On one side of a cab, a thin steel panel meets a 6 mm glass pane edge to edge, with a gap of about 5 mm. This part backs the seam, holds both edges in line and keeps out rain. The datum is the point where the panel's upper edge crosses the front face of the rear pillar. The pillar bends backward there, and its front face leans back by about 7°. From the datum the edge runs level for 567 mm, drops to a point 787 mm forward and 255 mm down, and runs level to the front pillar, whose rear face is at 801 mm and leans forward by 15°. Panel and pane both lie on the pillars' outer faces. The pane weighs 7 kg, about 200 N over bumps. Two a year are wanted.

One strip has to join two materials: the steel panel can be welded, the glass can only be bonded. A flat strip of 3.04 mm S235 suits both, and its outer face can be set flush with the pillars so that panel and pane lie flat.

The strip follows the seam in one piece, about 45 mm wide. That puts some 20 mm behind the panel for the weld and 20 mm behind the glass for the adhesive. Along 900 mm of seam the bond has 18,000 mm², so 200 N stresses it with only 0.01 MPa.

Its ends are cut to the lean of the pillars and stop about 1 mm short of them, so it drops in without fitting. Left at that, it would let rain in: where the seam crosses each end gap, a hole of about 1 mm by 5 mm would stay open into the cab. So once the pane is bonded, the 5 mm seam is filled with polyurethane sealant over its whole length and 10 mm onto each pillar, which closes both holes. Laser cutting gives the cranked outline directly, with no joint at the corners to leak.

CAD program (FreeCAD, mm):

```python
"""Pane ledge. Lies behind the seam of side panel and lower pane, from pillar to pillar: welded to the one, bonded to the other.
Sealant fills the seam and runs 10 mm onto each pillar, over the gaps at the strip's ends.
The origin is the strip's lower rear corner, 3 mm forward of the datum and 20 mm below it; x runs forward, y up and z outward."""

import FreeCAD as App
import Part
from FreeCAD import Vector

T3 = 3.04
PANE_LEDGE = 45


def flat(points, thickness):
    """A plate with this outline."""
    corners = [Vector(x, y, 0) for x, y in points]
    outline = Part.makePolygon(corners + corners[:1])
    return Part.Face(outline).extrude(Vector(0, 0, thickness))


LEDGE_LINE = [(1466, 2175), (2020, 2175), (2238, 1922), (2258, 1922), (2270, 1922 + PANE_LEDGE), (2260, 1922 + PANE_LEDGE), (2042, 2175 + PANE_LEDGE), (1461, 2175 + PANE_LEDGE)]

x0, z0 = LEDGE_LINE[0]

result = flat([(x - x0, z - z0) for x, z in LEDGE_LINE], T3)
Part.show(result)
```
